Roof of a bench instrument's fixed housing. A clear cover hinges on its diagonal front edge and lies back on it when open.

- Datum: left rear corner of the housing's outline; x right, y forward, z = 0 at the roof's upper face.
- Housing wall, 2 mm aluminium, outer face: rear from x = 0 to 374, left side to y = 96, right side to y = 450, then a lip back to x = 356. Outer radii 85 at the rear, 12 at the right front. Its upper edge is at z = -2.
- Hinge axis: level, at 45 degrees, through (186, 265), on the line y = x + 79, at z = 0.4.
- Two hinges, 410 apart, centred on that point. Each leaf is 42 wide, reaches down to z = -16.6, and its back stands 2.75 behind the axis. M4 threads 32 apart at z = -11.6. The knuckles round the axis are 8 in diameter.
- Each hinge brakes with 1.4 Nm.
- Painted, indoor. 150 a year.

The hinge leaves want an upright face along the diagonal, so the roof gets one by bending its own edge down. It is laser-cut from 2 mm 5052, the same sheet as the wall, so the two weld evenly and are powder coated together.

The outline follows the wall's outer face and rests on its upper edge. The flange is 460 mm long, which takes both hinges, and 19 mm deep, so the leaves are backed where their screws sit. Its face lies 2.75 mm behind the hinge axis. The bend's inside radius is drawn as 2 mm, and the knuckles clear the bend by only 0.06 mm. That is too little: a leaf that sits 0.25 mm low, as its screw holes allow, fouls the bend by 0.08 mm. The inside radius must become 3 mm, which leaves 0.3 mm even then. A small relief at each end keeps the bend from tearing into the roof.

A hinge's 1.4 Nm tries to bend the flange. If only the 42 mm behind the leaf carried it, the stress would be 1400 / 28 = 50 MPa, about a quarter of this sheet's yield strength. Four 4.5 mm holes take the M4 screws, with some play for lining up the cover.

The part in FreeCAD (millimetres):

```python
"""Housing top. The origin is the brief's datum, but y runs to the rear here, so the brief's y is -y."""

import FreeCAD as App
import Part
from FreeCAD import Vector
from math import sin, sqrt, tan

X, Y, Z = Vector(1, 0, 0), Vector(0, 1, 0), Vector(0, 0, 1)
SHEET = 2
WIDTH, BACK, CORNER = 374, 630, 85
HOUSING_LEFT_END = 534
HOUSING_FRONT = 180
HOUSING_LIP_X = 356
HOUSING_NOSE_R = 12
HINGE_X, HINGE_Y, HINGE_RISE, HINGE_GAP, HINGE_SPAN, FLANGE_L, FLANGE_H = 186, 365, 0.4, 5.5, 410, 460, 19
CLEARANCE = {2.2: 2.9, 2.9: 3.2, 3: 3.4, 4: 4.5, 5: 5.5, 6: 6.6}


def outline(*corners):
    """A face from corners (x, y) or (x, y, radius)."""
    points = [Vector(c[0], c[1], 0) for c in corners]
    ends, arcs = [], []
    for k, (corner, point) in enumerate(zip(corners, points)):
        if len(corner) == 2:
            ends.append((point, point))
            arcs.append(None)
            continue
        radius = corner[2]
        a = (points[k - 1] - point).normalize()
        b = (points[(k + 1) % len(points)] - point).normalize()
        half = a.getAngle(b) / 2
        start, end = point + a * (radius / tan(half)), point + b * (radius / tan(half))
        middle = point + (a + b).normalize() * (radius / sin(half) - radius)
        ends.append((start, end))
        arcs.append(Part.Arc(start, middle, end).toShape())
    edges = []
    for k, arc in enumerate(arcs):
        if arc:
            edges.append(arc)
        edges.append(Part.LineSegment(ends[k][1], ends[(k + 1) % len(ends)][0]).toShape())
    return Part.Face(Part.Wire(edges))


line, edge = HINGE_X + HINGE_Y + HINGE_GAP / sqrt(2), HINGE_GAP / 2
# x runs along the hinge, y across it towards the lid
hinge = App.Placement(Vector(HINGE_X, HINGE_Y - BACK, 0), App.Rotation(Z, -45))

lid = outline((0, HOUSING_LEFT_END), (line - HOUSING_LEFT_END, HOUSING_LEFT_END), (HOUSING_LIP_X, line - HOUSING_LIP_X), (HOUSING_LIP_X, HOUSING_FRONT),
              (WIDTH, HOUSING_FRONT, HOUSING_NOSE_R), (WIDTH, BACK, CORNER), (0, BACK, CORNER))
lid = lid.translated(Vector(0, -BACK, -SHEET)).extrude(Z * SHEET)

# leaves a relief at each end of the flange
length, width = FLANGE_L + 2 * SHEET, 2 * (edge + 3 * SHEET)
relief = Part.makeBox(length, width, SHEET, Vector(-length / 2, -width / 2, -SHEET))
lid = lid.cut(relief.transformed(hinge.toMatrix()))

# The section of the bent sheet, with the inside radius equal to its thickness
section = outline((edge + 10, 0), (edge, 0, 2 * SHEET), (edge, -FLANGE_H),
                  (edge + SHEET, -FLANGE_H), (edge + SHEET, -SHEET, SHEET), (edge + 10, -SHEET))
upright = App.Placement(Vector(-FLANGE_L / 2, 0, 0), App.Rotation(Vector(1, 1, 1), 120))
flange = section.extrude(Z * FLANGE_L).transformed((hinge * upright).toMatrix())
lid = lid.fuse(flange).removeSplitter()

# Leaf screws
holes = [Part.makeCylinder(CLEARANCE[4] / 2, SHEET, Vector(way * HINGE_SPAN / 2 + u, edge, HINGE_RISE - 12), Y)
         for way in (-1, 1) for u in (-16, 16)]
lid = lid.cut([hole.transformed(hinge.toMatrix()) for hole in holes])

result = lid
Part.show(result)
```
